- 24 sprung copper fingers form a plug-in contact for 12 kV and 630 A. When it is unplugged, this part keeps them from closing up, so that the fixed contact can enter again.
- Datum: the end of the arm on which the fingers' rear ends rest.
- Fingers: 3 mm thick, every 15°, their backs 31 from the axis. Each has a notch, open toward the axis, from 17.85 to 20.65 ahead of the datum. The notch begins 21.5 from the axis and its floor is at 24.
- Springs press each finger inward with 50 N in all, centred 14.5 ahead of the datum. The finger's rear support ends 4 behind the datum.
- The fixed contact, 35 across, may reach in as far as this part and must not touch it. It lifts the fingers by 0.75.
- Indoors, 50 Hz.
- Yearly number: 7,200.

Unplugged, the fingers need something to lie on, but the fixed contact has to pass through the same place. That calls for a thin ring that sits in the fingers' own notches and needs no other fixing.

The ring is 2.5 thick in notches 2.8 wide. Its bore of 43 leaves 4 round the contact. Slots 3.2 wide, with floors 24 from the axis, keep the fingers evenly spaced. The teeth between them end at a diameter of 60, 1 inside the fingers' backs.

Each finger rests on the ring with about 50 N × 18.5 / 23.3 = 40 N, and with the other 10 N on the arm. All 24 squeeze the ring with 24 × 40 / 2π = 153 N. Its narrowest section is 2.5 × 2.5, so that is 24 N/mm², little for stainless steel. Once the contact is in, the fingers lift off and the ring is idle.

It is laser-cut from sheet, and tumbled so that no burr scrapes the fingers.

CAD program (CadQuery, mm):

```python
"""Tulip ring, forward along Z from its rear face, which stands 18 ahead of the arm's end. Captive in the fingers' notches. Off the fixed contact each finger lies on it with 40 N, and with 10 N on the arm."""

import cadquery as cq

CONTACT_D = 35
FINGERS = 24
FINGER_T = 3
SPIDER_T = 2.5
RING_BORE = CONTACT_D + 8
RING_FLOOR = 24


def finger_comb(bore, floor, thickness):
    return (
        cq.Workplane("XY")
        .circle(floor + 6)
        .circle(bore / 2)
        .extrude(thickness)
        .polarArray(floor + 5, 0, 360, FINGERS)
        .rect(10, FINGER_T + 0.2)
        .cutBlind(thickness)
    )


result = finger_comb(RING_BORE, RING_FLOOR, SPIDER_T)
```
